Two hollow posts carry a beam with an instrument on it below a swinging frame, and each needs its inner side wall: six a year. Heights count from the swing axis. The wall stands on the beam's top plate at -430 mm and fits between the post's front and back plates, 240.9 mm apart. A sloping cap closes the post and meets the wall at +70 at the front and +200.5 at the back. The instrument's cable ends in a panel socket with an M25 x 1.5 thread 9 mm long, on the wall's centre line at -250. The post is closed before the socket goes in. When the frame hits its end stop, a post takes about 8 kN at 550 mm below the axis. Indoor use.

A flat S235 plate, 9.53 mm thick, is laser cut to the four-sided outline, then drilled and tapped.

The socket decides the thickness as much as the load does. Nobody can hold a nut inside the closed post, so the M25 x 1.5 thread is cut in the wall itself, and 9.53 mm takes all 9 mm of it.

For strength I let this wall carry the whole post's load alone: 8 kN x 0.55 m = 4.4 kN m, over 9.53 x 240.9² / 6 = 92,000 mm³, gives 48 MPa. The other three walls bring that down further.

The sloped top edge needs no second operation, because the laser cuts it with the rest.

CAD program (build123d, mm):

```python
"""Post inner side."""

from functools import cache
from math import radians, sin, tan
from build123d import *

T10 = 9.53
SOCKET_THREAD = 25
ARM_H = 420
POST_Y = (-1705, -1445)
POST_TOP = 70
BEAM_Z = (-670, -430)
FRAME_T = T10
POST_SOCKET_Z = -250


def outline(*corners):
    """A face through corners (x, y), or (x, y, radius) where they are rounded."""
    at, ends, edges = [Vector(*c[:2]) for c in corners], [], []
    for k, corner in enumerate(corners):
        back, on = (at[k - 1] - at[k]).normalized(), (at[(k + 1) % len(at)] - at[k]).normalized()
        r, half = corner[2] if len(corner) > 2 else 0, radians(back.get_angle(on)) / 2
        ends.append((at[k] + back * r / tan(half), at[k] + on * r / tan(half)))
        if r:
            edges.append(Edge.make_three_point_arc(ends[k][0], at[k] + (back + on).normalized() * (r / sin(half) - r), ends[k][1]))
    edges += [Edge.make_line(ends[k - 1][1], ends[k][0]) for k in range(len(at))]
    face = Face(Wire.combine(edges)[0])
    return face if face.normal_at().Z > 0 else -face


@cache
def revolved(*profile):
    """A solid about z from its half section (r, z), or (r, z, radius) at rounded corners."""
    return Solid.revolve(Plane.XZ * outline(*profile), 360, Axis.Z)


def cut(tool, points, on=Location()):
    with Locations(*[on * Pos(*p) for p in points]):
        add(tool, mode=Mode.SUBTRACT)


def holes(d, points, on=Location(), deep=400):
    """Plain holes, or tapped ones at their major diameter, so deep to both sides of a plane."""
    cut(revolved((0, -deep), (d / 2, -deep), (d / 2, deep), (0, deep)), points, on)


def flat_piece(t, face, *windows, drilled=()):
    """A plate about its middle plane: outline, windows, and (diameter, points) of its holes."""
    with BuildPart() as plate:
        with BuildSketch():
            add(face)
            for window in windows:
                add(window, mode=Mode.SUBTRACT)
        extrude(amount=t / 2, both=True)
        for d, points in drilled:
            holes(d, points)
    return plate.part


POST_D = POST_Y[1] - POST_Y[0] - 2 * FRAME_T


def post_side(bottom):
    return outline((0, bottom), (POST_D, bottom), (POST_D, ARM_H / 2 - FRAME_T), (0, POST_TOP))


result = flat_piece(FRAME_T, post_side(BEAM_Z[1]), drilled=[(SOCKET_THREAD, [(POST_D / 2, POST_SOCKET_Z)])])
```
